A child changes the AAA cell of a shaken toy without a tool, so something must hold the cell in from below, move aside by hand and never get lost. The pivot is a spigot, 4.3 mm across and 2.3 long, that points down from a boss face; a 5.3 mm screw head closes its end. Measured from that face and the pivot's axis, the cell's axis lies 9 mm ahead, the largest cell reaches 0.8 below the face, the case's front wall stands 14.4 to 15.7 ahead with a notch 5.1 wide and 1.4 below the face, behind a tooth 0.5 lower, and the rear wall, 2.5 ahead, is drawn down at one side as a stop for the open position. Yearly need: 30,000.

The part is a latch, spring and hinge in one, so it is a flat bar moulded in polycarbonate, which stands repeated bending.

- A hub 0.9 mm high sets the bar's upper face just 0.1 mm under the largest cell.
- Hub and bar are 2.2 mm thick on a 2.3 mm spigot. The screw can be tightened hard and the bar still swings.
- The bar is 4.9 × 1.3 mm and reaches 16.4 mm ahead, right across the front wall. The notch holds its tip 0.5 mm down, with up to 2 N, so it does not rattle.
- Over the tooth it bends by 1 mm. On 11.6 mm of free length that is about 1.4% strain. It pulls hardest where the hub meets the bar's upper face. A sharp corner there would about double the strain, and polycarbonate cracks from such corners, so the hub's foot has a radius of 0.4 mm, which keeps the peak to about 2%.
- The hub ends square across the bar, so this radius runs from side to side and stays inside the bar's outline. All round a round hub it would reach 3.8 mm from the pivot's axis, and the largest cell, 10.5 mm across, comes out just 3.75 mm from it.
- A tail 10 mm long swings against the rear wall and stops the bar at 90°, clear of the cell.
- The hole is 4.5 mm, with a chamfer to find the spigot.

CAD program (FreeCAD, mm):

```python
"""Cell retainer. Its pivot is z; the bar lies under z = 0 and points to -x (ahead), the tail to +x.

The hub's top, z = 0.9, runs against the boss face from which the brief measures.
"""

import FreeCAD as App
import Part
from FreeCAD import Vector

WALL = 1.2  # half of it rounds the corners at the bar's ends
ROOT_R = 0.4  # at the hub's foot; the outline's inside corners, where bar and hub meet, have twice this radius
LEAD_IN = 0.3  # chamfer at the mouth of a hole
RETAINER_X = 9
RETAINER_W = 4.9
RETAINER_T = 1.3
RETAINER_TIP = -7.4
RETAINER_TAIL = 10
RETAINER_HUB_D, RETAINER_HUB_H = 6.8, 0.9  # the hub stands on the bar, toward the case
SPIGOT_D = 4.3
SPIGOT_PLAY = 0.2


def mouth(d, way):
    """The lead-in of a hole of diameter d that starts on z = 0 and runs up (1) or down (-1)."""
    return Part.makeCone(d / 2 + LEAD_IN, d / 2 - LEAD_IN, 2 * LEAD_IN, Vector(0, 0, 0), Vector(0, 0, way))


height = RETAINER_T + RETAINER_HUB_H
hub_r = RETAINER_HUB_D / 2
tip_x = RETAINER_TIP - RETAINER_X

# the outline, from the bar's underside to the hub's top
retainer = Part.makeBox(RETAINER_TAIL - tip_x, RETAINER_W, height, Vector(tip_x, -RETAINER_W / 2, -RETAINER_T))
corners = [e for e in retainer.Edges if e.BoundBox.ZLength > height / 2]
retainer = retainer.makeFillet(WALL / 2, corners)
retainer = retainer.fuse(Part.makeCylinder(hub_r, height, Vector(0, 0, -RETAINER_T))).removeSplitter()
inside_corners = [
    e for e in retainer.Edges
    if e.BoundBox.ZLength > height / 2
    and abs(Vector(e.CenterOfMass.x, e.CenterOfMass.y, 0).Length - hub_r) < 1e-3
]
retainer = retainer.makeFillet(2 * ROOT_R, inside_corners)

# the hub keeps inside the outline and ends square across the bar
ahead = Part.makeBox(-hub_r - tip_x + 1, 2 * RETAINER_HUB_D, RETAINER_HUB_H + 1, Vector(tip_x - 1, -RETAINER_HUB_D, 0))
behind = Part.makeBox(RETAINER_TAIL - hub_r + 1, 2 * RETAINER_HUB_D, RETAINER_HUB_H + 1, Vector(hub_r, -RETAINER_HUB_D, 0))
retainer = retainer.cut(ahead).cut(behind)

# the hub's foot, where the bar bends most
foot = [
    e for e in retainer.Edges
    if abs(e.CenterOfMass.z) < 1e-3 and abs(abs(e.CenterOfMass.x) - hub_r) < 1e-3
]
retainer = retainer.makeFillet(ROOT_R, foot)

hole = Part.makeCylinder((SPIGOT_D + SPIGOT_PLAY) / 2, height + 2, Vector(0, 0, -RETAINER_T - 1))
retainer = retainer.cut(hole)
retainer = retainer.cut(mouth(SPIGOT_D + SPIGOT_PLAY, -1).translated(Vector(0, 0, RETAINER_HUB_H)))

result = retainer
Part.show(result)
```
